On each side of a surgical head's tilting ring, a cap closes the bearing eye and hides the nut that sets the friction. Measured from the end of the 12 mm trunnion, which has an M4 thread in its centre, the eye's flat outer face lies 4 mm further out. That face is about 45 mm across, with a 30 mm bore. The trunnion turns 45° each way while the eye stands still, so the cap must not rub. It comes off whenever the friction is set, is wiped with disinfectant and carries no load but a passing hand. A year's stands take 60.

The cap turns with the trunnion, so it is fixed there and keeps clear of the eye. I turn it from aluminium bar in one piece with a spigot and a flange.

The spigot is 4.4 mm high and stands on the trunnion's end. That lifts the flange 0.4 mm off the eye's face, enough to turn freely and too little for a finger or a drape to catch. At 29.2 mm it leaves 0.4 mm all round in the 30 mm bore, so the two steps form a simple labyrinth against wiping fluid.

The flange is 36 mm across and 2 mm thick. It covers the bore by 3 mm and stays within the flat face. One countersunk M4 screw in the middle holds the cap: its head lies flush for cleaning, and a single key gives access to the nut.

CAD program (build123d, mm):

```python
"""Eye cap. It is screwed to the trunnion's end, and comes off to set the friction."""

from typing import NamedTuple
from build123d import *

LEAD = 0.5  # lead-in chamfer on shafts and bores
CLEARANCE = {3: 3.4, 4: 4.5, 5: 5.5, 6: 6.6, 8: 9, 10: 11, 12: 13.5}
COUNTERBORE = {3: 6.5, 4: 8, 5: 10, 6: 11, 8: 15, 10: 18}
PIVOT_X, PIVOT_Z = -102, 990
LEAN, TAIL_ANGLE = 1, 12
UPPER = 890
ARM_Y = 68
TUBE_ANGLE = 27
TUBE_BEND_R = 520
TUBE_RISE = 140
TUBE_TIP = 46
TUBE_START, TUBE_OFFSET = -126, 37
ROLL_BODY = 48
FRICTION_T = 2
FORK_ROOT = 98
FORK_HALF = 280
FORK_REACH = 362
FORK_EYE = (58, 36, 46, 36)
TRUNNION_OUT = 34
EYE_CAP_D, EYE_CAP_T, EYE_BORE = 36, 2, 30
RING_PAD = FORK_HALF - FORK_EYE[1] / 2 - FRICTION_T
HANGING = (Align.CENTER, Align.CENTER, Align.MAX)


def seen_from(frame, places):
    return [frame.inverse() * place for place in places]


def raised(places, by):
    return [place * Pos(0, 0, by) for place in places]


SIDEWAYS = Rot(90, 0, 0)
PIVOT = Pos(PIVOT_X, 0, PIVOT_Z) * SIDEWAYS
LEANING = PIVOT * Rot(0, 0, -LEAN)
ELBOW = LEANING * Pos(0, UPPER, 0) * Rot(0, 0, LEAN - TAIL_ANGLE)
KNUCKLE_AT = ELBOW * Rot(0, 0, TAIL_ANGLE - TUBE_ANGLE) * Pos(0, 0, -ARM_Y)
TUBE = KNUCKLE_AT * Pos(TUBE_START, TUBE_OFFSET, 0) * Rot(0, 0, 180)


def along_tube(angle):
    """A place in the arm tube's bend; X points to the head."""
    return Pos(TUBE_RISE, TUBE_BEND_R, 0) * Rot(0, 0, angle) * Pos(0, -TUBE_BEND_R, 0)


TIP = Pos((TUBE * along_tube(TUBE_ANGLE) * Pos(TUBE_TIP + ROLL_BODY, 0, 0)).position)
FORK = TIP * Pos(-FRICTION_T - FORK_ROOT, 0, 0)
HEAD = FORK * Pos(-FORK_REACH, 0, 0)
FORK_EYES = [HEAD * Rot(side * 90, 0, 0) * Pos(0, 0, FORK_HALF) for side in (1, -1)]  # Z outward
TRUNNIONS = raised(FORK_EYES, RING_PAD - FORK_HALF)


class Screws(NamedTuple):
    """A pattern of screws: the places of their heads, and what they clamp before the thread begins."""
    standard: str
    m: int
    length: float
    grip: float
    places: list


FLAT = "ISO10642"
EYE_CAP_H = FRICTION_T + FORK_EYE[1] + 0.4 + EYE_CAP_T - TRUNNION_OUT
EYE_CAP_SCREWS = Screws(FLAT, 4, 12, EYE_CAP_H, raised(TRUNNIONS, TRUNNION_OUT + EYE_CAP_H))


def drill(places, d, depth):
    with Locations(*places):
        Cylinder(d / 2, depth, align=HANGING, mode=Mode.SUBTRACT)


def clear_for(screws, frame, sunk=0, some=slice(None)):
    """Clearance holes, counterbored by sunk, or countersunk for flat heads."""
    places, m = seen_from(frame, screws.places[some]), screws.m
    drill(raised(places, 1), CLEARANCE[m], screws.grip + 1.5)
    if sunk:
        drill(raised(places, sunk), COUNTERBORE[m], sunk)
    if screws.standard == FLAT:
        with Locations(*raised(places, 1)):
            Cone(m / 2, 1.12 * m + 1, 0.62 * m + 1, align=HANGING, mode=Mode.SUBTRACT)


def half_section(outside, bore=(), start=0, lead=LEAD):
    """Half the section of a turned piece along Z, from (diameter, up to z) steps. Open corners get the lead-in."""
    def flank(steps, way):
        sizes, points = [way * d for d, _ in steps], []
        groove = [0 < k < len(steps) - 1 and sizes[k] < min(sizes[k - 1], sizes[k + 1]) for k in range(len(steps))]
        for k, (d, end) in enumerate(steps):
            begin = steps[k - 1][1] if k else start
            for z, inward, other in ((begin, 1, k - 1), (end, -1, k + 1)):
                fall = (sizes[k] - sizes[other]) / 2 * (not groove[other]) if 0 <= other < len(steps) else d
                c = round(min(lead, fall / 2, (end - begin) / 3), 1)
                points += [(d / 2 - way * c, z), (d / 2, z + inward * c)][::inward] if c > 0 else [(d / 2, z)]
        return points

    inner = flank(bore, -1) if bore else [(0, start), (0, outside[-1][1])]
    with BuildSketch(Plane.XZ) as section_sketch:
        Polygon(*dict.fromkeys(flank(outside, 1) + inner[::-1]), align=None)
    return section_sketch.sketch


with BuildPart() as cap:
    revolve(half_section([(EYE_BORE - 0.8, EYE_CAP_H - EYE_CAP_T), (EYE_CAP_D, EYE_CAP_H)]))
    clear_for(EYE_CAP_SCREWS, TRUNNIONS[0] * Pos(0, 0, TRUNNION_OUT), some=slice(1))

result = cap.part
```
